On a welding gun a servo motor stands beside an electric cylinder and drives it by a toothed belt. This case joins the two at their ends and houses the belt; 600 are needed a year. The cylinder's end face is the datum, with a 44 mm pilot 3 mm high and M5 threads at ±29 mm both ways. The motor's axis is parallel, 90 mm away, its flange in the same plane: 80 mm square, pilot 70 × 3 mm, four holes for M6 on a 90 mm circle. The pulleys have 42 mm flanges and reach 37 mm up with their screws. Their lower flanges start 10.5 mm above the datum, and the belt 12 mm. The belt pulls with 210 N and must be tensioned by shifting the motor 0.3 mm each way. A flat lid closes the top. On the side away from the motor the room ends 73 mm from the cylinder's axis, halfway to a second unit.

The case is a bracket first, as it holds the motor, and a cover second. One block of 6061 does both. It is milled from plate in two set-ups, with no welding and no casting pattern.

It measures 88 × 178 × 45 mm and reaches 41 mm past the cylinder's axis, well short of that limit. A 10 mm floor carries both machines. The belt's room is a slot 45 mm wide, which leaves 1.5 mm beside the pulley flanges, and solid walls of 21.5 mm on each side for the screws.

The cylinder's pilot fits a 44 mm bore, since that joint must not move. The motor's pilot has a 71 mm recess, so the motor can shift on its screws to set the belt.

Four M5 screws are sunk 9 mm from above. The motor's M6 threads are cut from below and the lid's M4 threads from above. It is tumbled and anodised.

CAD program (build123d, mm):

```python
"""Belt case."""

import math
from typing import NamedTuple
from build123d import *

HERE = Location()
DOWN = Rot(180, 0, 0)
PITCH = {3: 0.5, 4: 0.7, 5: 0.8, 6: 1, 8: 1.25, 10: 1.5, 12: 1.75, 16: 2}
TAP_DRILL = {3: 2.5, 4: 3.3, 5: 4.2, 6: 5, 8: 6.8, 10: 8.5, 12: 10.2, 16: 14}
CLEARANCE = {3: 3.4, 4: 4.5, 5: 5.5, 6: 6.6, 8: 9, 10: 11, 12: 13.5, 16: 17.5}
COUNTERBORE = {4: 8, 5: 10, 6: 11, 8: 14, 10: 18, 12: 20, 16: 25}
LEAD_IN = 0.5


class Drill(NamedTuple):
    """A hole down the -z of at. kind: plain, flat (a counterbore), ream or tap."""
    at: Location
    d: float
    depth: float
    kind: str = "plain"
    size: float = 0  # of the thread
    length: float = 0  # of the thread or the reamed part
    pitch: float = 0


class Seat(NamedTuple):
    """A milled round: its floor lies at at, and it is open along +z. kind: face, room, fit, groove, or pilot where the island fits."""
    at: Location
    d: float
    depth: float
    kind: str = "room"
    island: float = 0
    mouth: float = LEAD_IN  # the chamfer of a fit


def tap(at, size, length, through=False, pitch=None):
    core = size - pitch if pitch else TAP_DRILL[size]
    pitch = pitch or PITCH[size]
    length = math.ceil(length + 2 * pitch) if through else length
    return Drill(at, core, math.ceil(length + 2 * pitch), "tap", size, length, pitch)


class Bolts(NamedTuple):
    """A set of cap screws. The places lie on the face where the thread starts, z toward the heads."""
    d: int
    length: int
    grip: float
    places: list

    def tapped(self, frame=HERE, through=0):
        return [tap(frame * p, self.d, through or math.ceil(self.length - self.grip + 1.5 * PITCH[self.d]), bool(through)) for p in self.places]

    def clear(self, frame=HERE, sink=0):
        tops = [frame * p * Pos(0, 0, self.grip + sink) for p in self.places]
        return [Drill(t, CLEARANCE[self.d], self.grip + sink + 0.5) for t in tops] + [Drill(t, COUNTERBORE[self.d], sink, "flat") for t in tops if sink]

    def heads(self, frame):
        return [frame * p * Pos(0, 0, self.grip) for p in self.places]


def circle_of(frame, d, angles, start=0):
    """Places on a bolt circle: a count, or a list of angles."""
    angles = [start + 360 * k / angles for k in range(angles)] if isinstance(angles, int) else angles
    return [frame * Rot(0, 0, a) * Pos(d / 2, 0, 0) for a in angles]


def spots(frame, *points):
    return [frame * Pos(x, y, 0) for x, y in points]


def up(z):
    return Pos(0, 0, z)


class Servo(NamedTuple):
    """A servo motor: the flange face is z = 0 and the shaft points to +z."""
    square: int
    length: int
    flange: int
    pilot: float
    circle: int
    screw: int
    shaft: int
    tip: int
    end_screw: int
    socket: int
    rear: bool = False  # the sockets stand on the encoder's end, not on the brake's side
    ribs: int = 0  # round the stator


ROLL_MOTOR = Servo(100, 190, 10, 95, 115, 8, 19, 30, 6, 18)
GUN_SERVO = Servo(80, 135, 8, 70, 90, 6, 19, 28, 6, 13)
BELT_CENTRES = 90
BELT_CASE, BELT_LID_T = (88, 178, 45), 4
BELT_CASE_BOLTS = Bolts(5, 45, 36, spots(HERE, (-29, -29), (29, -29), (-29, 29), (29, 29)))
BELT_LID_BOLTS = Bolts(4, 12, BELT_LID_T, spots(up(BELT_CASE[2]), (-35, 0), (35, 0), (-35, BELT_CENTRES), (35, BELT_CENTRES)))
BELT_CASE_MID, BELT_ROOM = 48, (45, 10)  # the room's width and floor
GUN_MOTOR = Pos(0, BELT_CENTRES, 0)


def belt_line(rounds, grow=0):
    """A sketch of what a belt encloses round the circles ((x, y), r), listed counter-clockwise."""
    rounds = [(Vector(*c), r + grow) for c, r in rounds]
    ways = [math.atan2((b - a).Y, (b - a).X) - math.acos((r - s) / (b - a).length) for (a, r), (b, s) in zip(rounds, rounds[1:] + rounds[:1])]
    on = lambda k, angle: rounds[k][0] + Vector(math.cos(angle), math.sin(angle)) * rounds[k][1]
    with BuildSketch() as sketch:
        with BuildLine():
            for k, way in enumerate(ways):
                ThreePointArc(on(k, ways[k - 1]), on(k, way - (way - ways[k - 1]) % math.tau / 2), on(k, way))
                Line(on(k, way), on((k + 1) % len(ways), way))
        make_face()
    return sketch.sketch


def oblong(length, width, radius, grow=0):
    with BuildSketch() as sketch:
        RectangleRounded(length + 2 * grow, width + 2 * grow, radius + grow)
    return sketch.sketch


def slab(at, sketch, z0, z1, mode=Mode.ADD):
    extrude(at * up(z0) * sketch, z1 - z0, dir=at.z_axis.direction, mode=mode)


def cutter(points, at):
    return at * Solid.revolve(Face(Wire.make_polygon([(r, 0, z) for r, z in points])), 360, Axis.Z)


def drill(holes):
    """Drills, counterbores, reams and taps; a drilled hole ends in the drill's point."""
    for kinds in (("flat",), ("plain", "tap", "ream")):
        tools = []
        for h in (h for h in holes if h.kind in kinds):
            mouth = [(h.size / 2, 0), (h.size / 2, -h.length), (h.d / 2, -h.length)] if h.size else [(h.d / 2, 0)]
            tools.append(cutter([(0, 0), *mouth, (h.d / 2, -h.depth), (0, -h.depth - 0.3 * h.d * (h.kind != "flat"))], h.at))
        if tools:
            add(tools, mode=Mode.SUBTRACT)


def mill(seats):
    """Cuts faces and seats; one that a part fits into has a lead-in."""
    for s in seats:
        r, inner = s.d / 2, s.island / 2
        mouth = [(r, s.depth - s.mouth), (r + s.mouth, s.depth)] if s.kind == "fit" else [(r, s.depth)]
        add(cutter([(inner, 0), (r, 0), *mouth, (inner, s.depth)], s.at), mode=Mode.SUBTRACT)


def motor_bolts(motor):
    """In the motor's frame."""
    return Bolts(motor.screw, {12: 35, 8: 22, 6: 16}[motor.screw] if motor is not ROLL_MOTOR else 20, motor.flange, circle_of(DOWN, motor.circle, 4, 45))


BELT_CASE_SEATS = [Seat(up(11) * DOWN, 44, 11, "fit"), Seat(GUN_MOTOR * up(4) * DOWN, GUN_SERVO.pilot + 1, 4), Seat(GUN_MOTOR * up(11) * DOWN, 44, 7)]  # the motor shifts 0.3 each way on its screws to set the belt
BELT_CASE_HOLES = [*BELT_CASE_BOLTS.clear(sink=BELT_CASE[2] - BELT_CASE_BOLTS.grip), *motor_bolts(GUN_SERVO).tapped(GUN_MOTOR), *BELT_LID_BOLTS.tapped()]


def belt_run(d):
    return belt_line([((0, 0), d / 2), ((0, BELT_CENTRES), d / 2)])


def belt_case_outline():
    return Pos(0, BELT_CASE_MID) * oblong(*BELT_CASE[:2], 6)


with BuildPart() as part:
    slab(HERE, belt_case_outline(), 0, BELT_CASE[2])
    slab(HERE, belt_run(BELT_ROOM[0]), BELT_ROOM[1], BELT_CASE[2], Mode.SUBTRACT)
    mill(BELT_CASE_SEATS)
    drill(BELT_CASE_HOLES)

result = part.part
```
